Design the tray that keeps a starter battery in place on the deck of a diesel-driven farm machine. The machine shakes, and it gets washed.

Customers buy 60 Ah batteries locally, in cases of 230 × 172 mm or 242 × 175 mm, weighing about 15 kg. Either must drop in from above. The long side lies across the deck.

The tray rests on a flat 4 mm steel deck, between the gear case and the engine's rails, which leave 388 mm along the deck. The deck is 295 mm wide. Two pieces hold the battery by its foot:

- a steel bar 120 mm long and 12 mm high, on the inside of the wall nearest the gear case, 10.7 mm above the floor;
- a clamp on the engine's side, drawn down by an M8 bolt that passes through tray and deck, 76.3 mm from the tray's centre. Leave it room beside the battery.

Volume: 1,000 a year.

Two battery sizes and a clamp set the inside at 222 × 246 mm. The longer case of 242 mm has 2 mm free at each end. Across, a 175 mm case leaves 47 mm to slide it under the bar and to fit the clamp.

The battery's weight goes straight down into the deck, and the clamp's bolt passes through both. The tray only has to keep the battery from wandering and to hold the bar, so 2 mm S235 is enough. It is laser-cut, and four sides are folded up from one blank, then tumbled and welded to the deck.

The sides are 54 mm high. The bar reaches up to 22.7 mm, so its wall backs it over its full height.

Each side stops 5 mm short of the corner. The open corners let wash water and spilt acid drain, and they spare four corner welds. A Ø9 hole, 76.3 mm from the centre, passes the M8 bolt.

CAD program (CadQuery, mm):

```python
"""Battery tray. Four flanges folded up, with open corners that drain."""

import cadquery as cq

TRAY_X = 389
TRAY_L = 226
TRAY_W = 250
TRAY_H = 54
TRAY_T = 2
TRAY_RELIEF = 5
SHOE_BOLT = 15
BATTERY_X = 367
BATTERY_L = 172
BATTERY_WALL = BATTERY_L / 2 - 3
SHOE_X = BATTERY_X + BATTERY_WALL + 0.3

t = TRAY_T


def channel(span, length):
    """A floor along Y with a flange folded up on each side, span apart overall."""
    centered = (True, True, False)
    outer = cq.Workplane("XY").box(span, length, TRAY_H, centered=centered).edges("|Y and <Z").fillet(2 * t)
    inner = (
        cq.Workplane("XY", origin=(0, 0, t))
        .box(span - 2 * t, length, TRAY_H, centered=centered)
        .edges("|Y and <Z")
        .fillet(t)
    )
    return outer.cut(inner)


sides = channel(TRAY_L, TRAY_W - 2 * TRAY_RELIEF)
ends = channel(TRAY_W, TRAY_L - 2 * TRAY_RELIEF).rotate((0, 0, 0), (0, 0, 1), 90)
bolt_hole = cq.Workplane("XY").center(SHOE_X + SHOE_BOLT - TRAY_X, 0).circle(9 / 2).extrude(t)

result = sides.union(ends).cut(bolt_hole)
```
